Each rotor of a small drone is driven by a fast little motor through a crown wheel. This is the motor's gear. Datum: the gear's face toward the motor, distances along the motor's axis.
- Motor shaft: 1.0 mm, knurled, reaching 3.7 mm past the datum.
- Crown wheel: 45 teeth, module 0.3, 20° pressure angle. Its teeth lie from 0.7 to 1.8 mm past the datum; their tips are 1.2 mm from the motor's axis and their roots 1.86.
- Ratio 5:1.
- A bush housing stands 6.1 mm past the datum.
- Up to 1.7 mN m, and 39,000 rpm at full lift; runs dry.
- Put on with a hand press, with no depth gauge.
- 1,200,000 a year.

The ratio leaves no choice: 45 / 5 = 9 teeth. So few teeth at 20° would be badly undercut, so I shift the profile outward by 0.3 of the module. The tip radius becomes 1.74 mm, which overlaps the wheel's teeth by 0.54 and clears their roots by 0.12.

The tooth force is small, 1.7 / 1.35 = 1.3 N. The press fit matters more. The bore is 0.95 mm on a 1.0 mm knurled shaft, about 5% of stretch, and PA6 can take that where a brittle plastic would split. Between bore and tooth root 0.59 mm remains.

The bore is blind and 3.7 mm deep, so its floor stops the press at the right place. With 0.7 mm of closed end the gear is 4.4 mm long, short of the bush housing. Teeth run the full length, so it is injection moulded with a straight pull. A chamfer leads the shaft in.

The model, in build123d:

```python
"""Pinion."""

import math
from build123d import *

SLIM = 0.6
LEAD_IN = 0.3
MOTOR_SHAFT_L = 4.9
MOTOR_X = 9.8
MODULE = 0.3
PINION_TEETH = 9
PRESSURE = 20
SHIFT = 0.3
PINION_L, PINION_X, PINION_BORE = 4.4, 8.6, 0.95        # the knurl of the motor's shaft bites into its bore, whose floor stops the press


def tan(degrees):
    return math.tan(math.radians(degrees))


def polar(r, degrees):
    return r * math.cos(math.radians(degrees)), r * math.sin(math.radians(degrees))


def peg(x, y, z0, z1, d, draft=SLIM, at=Plane.XY):
    """A round post or hole of diameter d at z0, narrowing toward z1."""
    base, length = Plane(at.from_local_coords((x, y, z0)), at.x_dir, at.z_dir * math.copysign(1, z1 - z0)), abs(z1 - z0)
    return Solid.make_cone(d / 2, d / 2 - length * tan(draft), length, base) if draft else Solid.make_cylinder(d / 2, length, base)


def seat_hole(x, y, z0, z1, d, draft=0.0):
    """A hole whose mouth at z0 has a lead-in chamfer."""
    return peg(x, y, z0, z1, d, draft).fuse(peg(x, y, z0, z0 + math.copysign(LEAD_IN + 0.1, z1 - z0), d + 2 * LEAD_IN * tan(30), 30))


PITCH_R = MODULE * PINION_TEETH / 2
BASE_R = PITCH_R * math.cos(math.radians(PRESSURE))
TIP_R, ROOT_R = PITCH_R + MODULE * (1 + SHIFT), PITCH_R - MODULE * (1.25 - SHIFT)


def half_tooth(r):
    """Half the angle, in radians, that a pinion tooth fills at radius r."""
    involute = lambda radius: math.tan(a := math.acos(min(BASE_R / radius, 1))) - a
    return (math.pi / 2 + 2 * SHIFT * tan(PRESSURE)) / PINION_TEETH + involute(PITCH_R) - involute(r)


radii = [BASE_R + (TIP_R - BASE_R) * k / 4 for k in range(5)]
with BuildPart() as pinion:
    with BuildSketch():
        with BuildLine():
            for k in range(PINION_TEETH):
                at = lambda r, side, n=k: polar(r, 360 * n / PINION_TEETH + side * math.degrees(half_tooth(r)))
                for side in (-1, 1):
                    Line(at(ROOT_R, side), at(BASE_R, side))
                    Spline([at(r, side) for r in radii])
                ThreePointArc(at(TIP_R, -1), at(TIP_R, 0), at(TIP_R, 1))
                ThreePointArc(at(ROOT_R, 1), at(ROOT_R, 0, k + 0.5), at(ROOT_R, -1, k + 1))
        make_face()
    extrude(amount=PINION_L)
    add(seat_hole(0, 0, 0, MOTOR_SHAFT_L - MOTOR_X + PINION_X, PINION_BORE), mode=Mode.SUBTRACT)

result = pinion.part
```
